Exhaust air from a hand tool leaves the rear of the handle through a foam pad. A cover has to keep the foam in and spread the air.
- It lies in a round-ended recess 36.2 x 21.2 mm, 1.5 mm deep. Take the recess's middle as zero, along its length.
- At −7.5 a hose fitting passes through: 18 mm thread, with a 20 mm collar that clamps the cover. Nothing else holds it.
- The foam lies behind, from +3.6 to +16.5, part of an 18 mm circle centred at +7.5.
- Open area at least 40 mm², in holes too small for a fingertip or large chips.
- Oily air, knocks.
- 8,000 a year.

This is a flat piece with many holes, so it is stamped from 1 mm DC01 sheet and painted. Its outline is 35.6 x 20.6 mm, 0.3 mm smaller than the recess all round, and it sits below the handle's end face.

An 18.2 mm hole lets the thread through and leaves a 0.9 mm seat under the collar. That hole shares its centre with the rounded end, so the band round it is an even 1.2 mm.

Twenty-seven vents of 1.5 mm give 27 x 1.77 = 48 mm². They stand on a 2.55 mm grid over the foam, so the webs between them are 1.05 mm, about one sheet thickness, which the punches need. The first vents clear the collar by 1.3 mm.

The model, in CadQuery:

```python
"""Deflector."""

import cadquery as cq

INLET_Y = -7.5
PLATE_L, PLATE_W, PLATE_T, PLATE_HOLE = 35.6, 20.6, 1, 18.2
VENT_D, VENT_PITCH, VENT_ROWS, VENT_Y = 1.5, 2.55, (3, 4, 4, 5, 4, 4, 3), 4.6
VENTS = [(VENT_Y + k * VENT_PITCH, (row - len(VENT_ROWS) // 2) * VENT_PITCH) for row, count in enumerate(VENT_ROWS) for k in range(count)]

deflector = (
    cq.Workplane("XY")
    .slot2D(PLATE_L, PLATE_W)
    .pushPoints([(INLET_Y, 0)])
    .circle(PLATE_HOLE / 2)
    .pushPoints(VENTS)
    .circle(VENT_D / 2)
    .extrude(PLATE_T)
)

result = deflector
```
